- Keeps dust and splashes (IP54) out of the joint between a motor's rear housing and its encoder cover.
- Datum: shaft axis on the housing's flat rear face.
- The housing has a round spigot there, 70.8 mm across, which the cover surrounds.
- Cover: 78.9 mm across flats, with a channel in each corner. Its rim is 2.2 mm wide and swells to 12 mm round bosses at the screws.
- Eight screws on an 83 mm circle, at 31° and 59° in each quarter. Four have sealing washers of 7.2 mm on the housing's face; at the other four, stubs of 6.6 mm on the cover touch the housing.
- The stubs fix the gap at 1.2 mm.
- Some oil mist. 30,000 a year.

The main choice is where the sealing line runs. If it passed outside the screws, each screw hole would need a seal of its own. So the rubber runs inside all eight, and the holes stay on the wet side.

That leaves a band between spigot and screws. Notches 8.2 mm wide clear both washers and stubs, and the narrowest rubber is 41.5 − 4.1 − 35.4 = 2.0 mm. The cover's bosses press on nearly all of it. The notches are open outward, so there are no thin loops to tear.

The seal is flat, so it is cut from nitrile sheet with a steel-rule die; nitrile bears oil. Sheet of 1.5 mm in a 1.2 mm gap is squeezed by 20%.

The inner edge fits the 70.8 mm spigot, which holds the seal in place while the cover goes on. The outer edge stays 0.2 mm inside the cover's, so that nothing shows.

The model, in OpenSCAD:

```openscad
// Cover seal.

$fn = 96;

SQUARE = 80;
// corner channels: wall from the middle, root, shoulders
CHANNEL = 26.5;
CHANNEL_R = 6;
SHOULDER_R = 3;
REAR_AT = 83;
ENCODER_AT = 126;
// one screw in each of the eight lobes
SCREW_CIRCLE = 83;
TIE_ANGLE = 31;
COVER_SCREW_ANGLE = 59;
BODY_DRAFT = 0.75;
COVER_SPIGOT_D = 70.8;
SEAL_T = 1.5;
TIE_NOTCH_W = 8.2;
COVER_INSET = (ENCODER_AT - REAR_AT) * tan(BODY_DRAFT);
eps = 0.01;

function polar(radius, angle) = [radius * cos(angle), radius * sin(angle)];

function circle_of(diameter, count, start) =
    [for (k = [0 : count - 1]) polar(diameter / 2, start + 360 * k / count)];

TIE_SCREWS = circle_of(SCREW_CIRCLE, 4, TIE_ANGLE);
COVER_SCREWS = circle_of(SCREW_CIRCLE, 4, COVER_SCREW_ANGLE);

// The square body with its four corner channels.
module body_outline(inset = 0) {
    side = SQUARE - 2 * inset;
    wall = CHANNEL - inset;
    root_r = CHANNEL_R + inset;
    shoulder_r = max(SHOULDER_R - inset, 1);

    offset(r = shoulder_r) offset(delta = -shoulder_r)
        offset(r = -root_r) offset(delta = root_r)
            union() {
                square([side, 2 * wall], center = true);
                square([2 * wall, side], center = true);
            }
}

// Notch from the screw out towards the corner of the square.
module tie_notch(p) {
    hull()
        for (d = [0, 5])
            translate([p.x + d * sign(p.x), p.y + d * sign(p.y)])
                circle(d = TIE_NOTCH_W);
}

module seal() {
    difference() {
        linear_extrude(height = SEAL_T)
            body_outline(COVER_INSET + 0.2);
        translate([0, 0, -eps])
            linear_extrude(height = SEAL_T + 2 * eps) {
                for (p = concat(TIE_SCREWS, COVER_SCREWS))
                    tie_notch(p);
                circle(d = COVER_SPIGOT_D, $fn = 192);
            }
    }
}

seal();
```
